- Closes the open top of a hollow machine column, so that solder, tools and fingers stay out. Cables run inside one of the two columns.
- Column end, with x from its inner face and y from its middle: 45 × 110 mm outside. Corner radii are 2 mm at the inner face and 4 mm at the outer.
- The inner wall is 8 mm thick, the others 4 mm. Two M3 threads, 8 mm deep, stand in the inner wall at x = 4, y = ±30.
- The same part must suit left and right columns, which are turned 180° to each other.
- A cable chain sweeps over one column: stay within 6 mm above its end.
- No load but a resting hand. The top is in plain view and gets wiped.
- Yearly need: 600.

This is a lid with nothing to carry, so a flat plate does. It is laser-cut from 3 mm 5052-H32 sheet to the column's own outline, tumbled to break the edges, and powder-coated.

Countersunk M3 screws keep the top flush for wiping. Their countersink is 1.7 mm deep, which leaves 1.3 mm of plate under it; a 1.5 mm sheet would be cut right through. The threads lie only 4 mm from the inner face, so the 6.8 mm countersink leaves a rim of 0.6 mm there. That is enough for a lid, but the holes must be placed with care.

The outline and both holes are symmetrical about the column's middle, so one part turned round fits either side.

The part in build123d (millimetres):

```python
"""Column cap."""

import math
from build123d import *

CLEAR = {3: 3.4, 4: 4.5, 5: 5.5, 6: 6.6}  # ISO 273 medium


def grid(us, vs):
    return [(u, v) for u in us for v in vs]


def pair(half, middle=0):
    return (middle - half, middle + half)


COLUMN_W = 45
COLUMN_D = 110
CAP_T = 3
COLUMN_INNER, COLUMN_WALL = 8, 4
CAP_SCREWS = grid((COLUMN_INNER / 2,), pair(30))
DOWN = (Align.CENTER, Align.CENTER, Align.MAX)
CUT = Mode.SUBTRACT


def spots(face, level, points=((0, 0),)):
    """Places on a face such as "-y", their z pointing out of it; points give the other two coordinates."""
    k = "xyz".index(face[1])
    out = [(1 if face[0] == "+" else -1) * (i == k) for i in range(3)]
    return [Plane((*p[:k], level, *p[k:]), (0, 1, 0) if k == 0 else (1, 0, 0), out).location for p in points]


def across(axis, low, high):
    """The sketch plane from which an extrusion runs between low and high along the axis."""
    return {"x": Plane.YZ.offset(low), "y": Plane.XZ.offset(-high), "z": Plane.XY.offset(low)}[axis]


def outline(points, plane=Plane.XY):
    """A closed sketch; a third number rounds that corner."""
    area = sum(a[0] * b[1] - b[0] * a[1] for a, b in zip(points, points[1:] + points[:1]))
    with BuildSketch(plane) as sketch:
        Polygon(*[p[:2] for p in (points if area > 0 else points[::-1])], align=None)
        for radius in sorted({p[2] for p in points if len(p) > 2 and p[2]}):
            fillet([v for v in sketch.vertices() if any(p[2:] == (radius,) and math.dist(p[:2], (v.X, v.Y)) < 1e-4 for p in points)], radius)
    return sketch.sketch


def rectangle(u0, u1, v0, v1, radius=0):
    return [(u0, v0, radius), (u1, v0, radius), (u1, v1, radius), (u0, v1, radius)]


def prism(axis, low, high, points, mode=Mode.ADD):
    extrude(outline(points, across(axis, low, high)), amount=high - low, mode=mode)


def drill(places, d, depth):
    with Locations(*places):
        Cylinder(d / 2, depth, align=DOWN, mode=CUT)


def sink(places, d, mouth):
    with Locations(*places):
        Cone(d / 2, mouth / 2, (mouth - d) / 2, align=DOWN, mode=CUT)


def countersunk(places, m, depth):
    drill(places, CLEAR[m], depth)
    sink(places, CLEAR[m], 2.24 * m + 0.04)  # ISO 10642


def column_section(side):
    """Outline and hollow of the extrusion, from its inner face toward the given side."""
    half = COLUMN_D / 2
    grooves = [(x, y + dy) for y in (18, -18) for x, dy in ((0, 3), (1.5, 1.5), (1.5, -1.5), (0, -3))]
    outer = [(0, -half, 2), (COLUMN_W, -half, 4), (COLUMN_W, half, 4), (0, half, 2), *grooves]
    hollow = rectangle(COLUMN_INNER, COLUMN_W - COLUMN_WALL, *pair(half - COLUMN_WALL), 2)
    return [[(side * p[0], *p[1:]) for p in points] for points in (outer, hollow)]


with BuildPart() as cap:
    prism("z", 0, CAP_T, column_section(1)[0][:4])
    countersunk(spots("+z", CAP_T, CAP_SCREWS), 3, CAP_T)

result = cap.part
```
